A cargo drone carries its sling load from one hook in the middle of the frame, and this piece brings that load to the two side beams. They are aluminium box, 30 mm wide with 3 mm walls, and their flat undersides lie at z = 0 with their middles at x = ±190. At y = 0 an M8 bolt comes down through each, in a sleeve 12 mm across that leaves by a 12.2 mm hole in the underside and runs on into this piece. The hook hangs from an M12 stud, 58 mm long, that comes up from below at x = 0 and takes a 14.4 mm high lock nut. Battery brackets lie on the side beams' outer faces and reach down beside this piece, so nothing may pass x = ±205. The load pulls down with up to 2,500 N; the piece works outdoors, and 300 are needed a year.

This is a beam on two supports with a load in the middle: 2,500 × 380/4 = 238 N m. A sawn length of 6061-T6 box, 40 × 40 × 3 mm, needs no tool but a drilling jig.

The weakest section is the middle, where the hook's holes take 16.2 mm from the lower wall and 13 mm from the upper one. About 69,000 mm⁴ remain, so the lower wall sees some 71 MPa, about a quarter of yield. The 40 mm height also leaves the 58 mm stud enough length for its nut.

Bolts tightened across a hollow box would crush it. Each hole is therefore larger in one wall, so that a sleeve can go in and stand on the other: 12.2 and 9 mm for the M8 bolts at x = ±190, 16.2 and 13 mm for the stud. At 410 mm long, the ends are flush with the side beams.

CAD program (FreeCAD, mm):

```python
"""Load beam. The origin is its middle, so the side beams' undersides lie at z = 20 here."""

import FreeCAD as App
import Part
from FreeCAD import Vector

BOTH = (-1, 1)
CLEAR = {3: 3.4, 4: 4.5, 5: 5.5, 6: 6.6, 8: 9, 12: 13}  # ISO 273 clearance holes
CORNER_X = 190
BEAM_W = 30
BEAM_WALL = 3
BRIDGE_H = 40
LOAD_BEAM = BRIDGE_H
CRUSH_D = {5: 8, 6: 10, 8: 12, 12: 16}
CRUSH_PLAY = 0.2
BEAM_OUT = CORNER_X + BEAM_W / 2


def sleeved(centres, entry, size):
    """Holes through both walls; entry leads from a centre to the face by which the sleeve goes in."""
    return [
        Part.makeCylinder(d / 2, BEAM_WALL, at + entry * s, entry * -s)
        for s, d in ((1, CRUSH_D[size] + CRUSH_PLAY), (-1, CLEAR[size]))
        for at in centres
    ]


def either_side(x):
    return [Vector(s * x, 0, 0) for s in BOTH]


def box_along_x(length, width, height):
    return Part.makeBox(length, width, height, Vector(-length / 2, -width / 2, -height / 2))


# box section along X
beam = box_along_x(2 * BEAM_OUT, LOAD_BEAM, LOAD_BEAM)
beam = beam.makeFillet(BEAM_WALL, [e for e in beam.Edges if e.BoundBox.XLength > BEAM_OUT])
inside = LOAD_BEAM - 2 * BEAM_WALL
beam = beam.cut(box_along_x(2 * BEAM_OUT, inside, inside))

bores = [
    *sleeved(either_side(CORNER_X), Vector(0, 0, LOAD_BEAM / 2), 8),
    *sleeved([Vector(0, 0, 0)], Vector(0, 0, -LOAD_BEAM / 2), 12),
]

result = beam.cut(bores).removeSplitter()
Part.show(result)
```
